A scrubber's squeegee has two curved blades with suction between them, and this is the front one, which must let the water in yet wipe at least 700 mm. It lies against the front of a core with a 590 mm radius, on pins 5 mm wide that stand 36 to 56 mm above the floor at 70, 180 and 285 mm to each side of centre. The core is as high as its pins, and the beam clamps the blade against it in a gap that narrows from 2.66 mm at the pins' foot to 2.3 mm at their top. The beam's front wall reaches down to 26 mm above the floor, and the blade's top edge must seal on the beam's roof at 65 mm. It drags over wet floors with detergent and grit, and 2,000 a year go into new machines.

The blade has to bend round the core, be squeezed by the beam and follow the floor, so it is soft gum rubber. Cut flat on a steel-rule die, it takes its curve from the core and needs no mould.

At 3 mm thick, it is pressed by 0.34 mm at the pins' foot and 0.7 mm at the pins' top. Its 65 mm height reaches from floor to roof, and 26 mm hang below the beam. The core behind it ends 10 mm higher, so 36 mm are free to bend to the rear as the machine drives forward.

Six slots, 9 mm wide and 20 mm high, drop over the pins. The pins fix the height, and the 4 mm of side play eases fitting round the curve.

Eight notches in the lower edge, each 6 mm wide and 9 mm high, let the water through. The strip is about 896 mm long. Its corners are cut off by 4 mm, so it wipes about 808 mm when curved.

CAD program (CadQuery, mm):

```python
"""Front blade."""

import math
import cadquery as cq

FRONT_R, BLADE_T, BLADE_H = 590, 3, 65  # the blades seal on the beam's roof, and press together at their tips
FRONT_C = -FRONT_R  # the centre of the blade
TIP_ANGLE, BLADE_OVERHANG, BLADE_CORNER = 42.6, 1, 4  # the first two are angles about the front blade's centre; the last is the corners' cut in mm
CORE_Z = (36, 56)
BLADE_PIN_Y = (70, 180, 285)
BLADE_SLOT_W = 9
BLADE_NOTCHES = (5, 16, 27, 36)
NOTCH = (6, 9)  # the front blade lets the water in

inner = FRONT_R - BLADE_T
half = math.radians(TIP_ANGLE + BLADE_OVERHANG)
pins = [math.degrees(math.asin(y / FRONT_R)) for y in BLADE_PIN_Y]


def radial_bar(angle, width, z):
    """A bar that passes through the blade at an angle about its centre."""
    return (
        cq.Workplane("XY", origin=(FRONT_C, 0, z[0]))
        .transformed(rotate=(0, 0, angle))
        .center(inner, 0)
        .rect(20, width)
        .extrude(z[1] - z[0])
    )


blade = (
    cq.Workplane("XY", origin=(FRONT_C, 0, 0))
    .moveTo(inner * math.cos(half), -inner * math.sin(half))
    .lineTo(FRONT_R * math.cos(half), -FRONT_R * math.sin(half))
    .threePointArc((FRONT_R, 0), (FRONT_R * math.cos(half), FRONT_R * math.sin(half)))
    .lineTo(inner * math.cos(half), inner * math.sin(half))
    .threePointArc((inner, 0), (inner * math.cos(half), -inner * math.sin(half)))
    .close()
    .extrude(BLADE_H)
    .edges("%LINE and (not |Z)")
    .chamfer(BLADE_CORNER)
)

for side in (-1, 1):
    for angle in pins:
        blade = blade.cut(radial_bar(side * angle, BLADE_SLOT_W, CORE_Z))
    for angle in BLADE_NOTCHES:
        blade = blade.cut(radial_bar(side * angle, NOTCH[0], (0, NOTCH[1])))

result = blade
```
